- Dark windscreen of a toy truck's die-cast cab; it doesn't need to be seen through.
- Datum: middle of the opening's lower edge, seen from the front. The opening's corners are 18.05 mm out at 0 up, 22.6 out at 2.7 up and 20.6 out at 12.0 up. Its top edge is 11.6 up in the middle. Both halves are alike.
- The cab's wall is 1.3 mm thick there. Its face leans back 34° and sweeps back 11° to each side of the middle.
- Behind it stand two ribs of the cab's floor, 1.2 mm thick, at 12.6 mm either side. Their front edges slope with the screen and lie 2.55 mm behind the cab's outer face, from 0.2 to 10.2 up. They are fitted after the screen.
- A child's finger may poke it; it must not fall in or out, or rattle much.
- 60,000 a year.

The ribs arrive last, so the screen can be trapped between them and the cab's wall without glue or screws. Between the wall's inner face and the ribs there is 1.25 mm.

I fill that with a backing 1.0 mm thick that spreads 0.7 mm past the opening's lower and upper edges; whether a fingernail can tip it out at the top is to be tested. The screen can sink by its 0.2 of play, and a backing that reached only 0.2 past the middle of the top would then hold nothing there. This one still holds by 0.5. Its top edge follows the opening's, which is 0.4 higher at the corners than in the middle, so that the corners are held as well. In the middle it stays 0.15 under the roof. The backing starts 0.1 behind the wall and ends 0.15 short of the ribs, so it goes in freely and can move only a quarter of a millimetre.

The pane in front of it fills the opening with 0.2 mm of play all round, and lies 0.1 below the cab's surface. Together they are 2.3 mm thick, stiff enough for a finger between two ribs.

It is moulded in black ABS. The mould parts along the flange, so the visible face has no line across it.

CAD program (CadQuery, mm):

```python
"""Windscreen, drawn in the toy's frame: x to the side, y to the rear, z up. The brief's datum lies at (0, -12.4, 105.8)."""

import math
import cadquery as cq

ZINC_WALL = 1.3
CAB_REAR = 27
CAB_REAR_SEAM = 102
SCREEN = [(0, -13.6, 104), (22, -9.2, 104), (0, -3.6, 118.8)]
CABIN_SIDE = [(26.2, -8, 104), (27.4, 25, 104), (23.4, 0, 119.5)]
ROOF = [(0, -2.5, 119.6), (0, 23, 130.4), (23, 23, 129.8)]
ROOF_TOP = 130.6
WINDSCREEN = [(18, 106), (22.4, 108.6), (20.4, 117.6), (0, 117.2)]  # x, z


def whole(half):
    """An outline that is symmetric about u = 0, from its right half."""
    return [*half, *((-u, v) for u, v in half[::-1] if u)]


def facet(corners, out):
    """The plane through three corners, facing the way of out."""
    a, b, c = (cq.Vector(*corner) for corner in corners)
    normal = (b - a).cross(c - a).normalized()
    return a, normal if normal.dot(cq.Vector(*out)) > 0 else normal * -1


def facing(point, normal):
    return cq.Vector(*point), cq.Vector(*normal).normalized()


def slope(degrees):
    return math.tan(math.radians(degrees))


def block(walls, ends=(), inset=0, past=0):
    """A block trimmed to facets. Walls move in by inset, open ends move out by past; every facet is mirrored about x = 0."""
    planes = [(p - n * inset, n) for p, n in walls] + [(p + n * past, n) for p, n in ends]
    planes += [(cq.Vector(-p.x, p.y, p.z), cq.Vector(-n.x, n.y, n.z)) for p, n in planes if abs(n.x) > 1e-9]
    body = cq.Workplane("XY").box(500, 500, 500)
    for point, normal in planes:
        inside = cq.Workplane(cq.Plane(origin=point, normal=normal)).rect(2000, 2000).extrude(-1000)
        body = body.intersect(inside)
    return body


def cabin(inset=0):
    rear = facing((0, CAB_REAR, CAB_REAR_SEAM), (0, 1, slope(2)))
    walls = [facet(SCREEN, (0, -1, 0)), facet(CABIN_SIDE, (1, 0, 0)), facet(ROOF, (0, 0, 1)), facing((0, 0, ROOF_TOP), (0, 0, 1)), rear]
    return block(walls, [facing((0, 0, 100), (0, 0, -1))], inset, 2 * inset)


def make_windscreen():
    screen = (
        cq.Workplane("XZ", origin=(0, 3, 0))
        .polyline(whole(WINDSCREEN))
        .close()
        .extrude(23)
        .intersect(cabin(0.1))
        .cut(cabin(ZINC_WALL + 0.5))
    )
    # a flange behind the frame, which still laps its top when the screen sinks by its play; the floor's two ribs hold it there
    flange = (
        cq.Workplane("XZ", origin=(0, 4, 0))
        .polyline(whole(WINDSCREEN))
        .close()
        .offset2D(0.9, "intersection")
        .extrude(24)
        .intersect(cabin(ZINC_WALL + 0.1))
        .intersect(cq.Workplane("XY").box(42, 25, 25).translate((0, -7.5, 112.5)))
    )
    return screen.union(flange).cut(block([facet(SCREEN, (0, -1, 0))], inset=ZINC_WALL + 1.1))


result = make_windscreen()
```
